- Pivot shaft that joins a thick connecting rod to a forked arm. Each robot has two such joints.
- Datum: the fork's mid-plane. The fork's ears run from 30 to 70 mm on both sides, each with a 50 mm H7 bore, both bored in line.
- A spherical roller bearing, 50 mm bore and 23 mm wide, sits in the middle, with spacers out to the ears.
- The rod pulls with 22 kN at full reach and 75 kN at the drive's peak, and swings back and forth. The shaft mustn't creep in the ears or in the bearing's inner ring.
- It has to go in from one side and stay put endwise.
- Volume: 1,200 a year.

With the load shared by two ears, the bending moment at the peak is about 37.5 kN x 44 mm = 1.65 kN m, with the supports taken at the ears' middles. On a solid 50 mm shaft that is 134 MPa, and 39 MPa at the steady 22 kN. Alloy steel 42CrMo4 carries this with a good margin.

One plain diameter runs through both ears and the bearing. It is turned, then ground to 50.03 mm, so it presses into all three and can't creep.

A 64 mm head, 6 mm thick, stops against the outside of one ear. The other end stops 0.3 mm short of its ear's face and has an M12 thread. A washer there bears on the ear, not on the shaft, so its screw really draws the head tight.

The model, in CadQuery:

```python
"""Rod shaft."""

import cadquery as cq

FORK_OUT = 70
ROD_BEARING = (50, 90, 23)  # 22210
LEAD_IN = 0.8
PITCH = {12: 1.75}

start = -FORK_OUT + 0.3
d, depth = 12, 20
core, floor = d / 2 - PITCH[d] / 2, depth + 2 * PITCH[d]

shaft = (
    cq.Workplane("XY", origin=(0, 0, start))
    .circle((ROD_BEARING[0] + 0.03) / 2)
    .extrude(2 * FORK_OUT - 0.3)
    .faces("<Z")
    .chamfer(LEAD_IN)
)
head = (
    cq.Workplane("XY", origin=(0, 0, FORK_OUT))
    .circle(64 / 2)
    .extrude(6)
    .faces("<Z or >Z")
    .chamfer(LEAD_IN)
)
end_tap = (
    cq.Workplane("XY", origin=(0, 0, start))
    .circle(d / 2)
    .extrude(depth)
    .faces(">Z")
    .workplane()
    .circle(core)
    .extrude(floor - depth)
)

result = shaft.union(head).cut(end_tap)
```
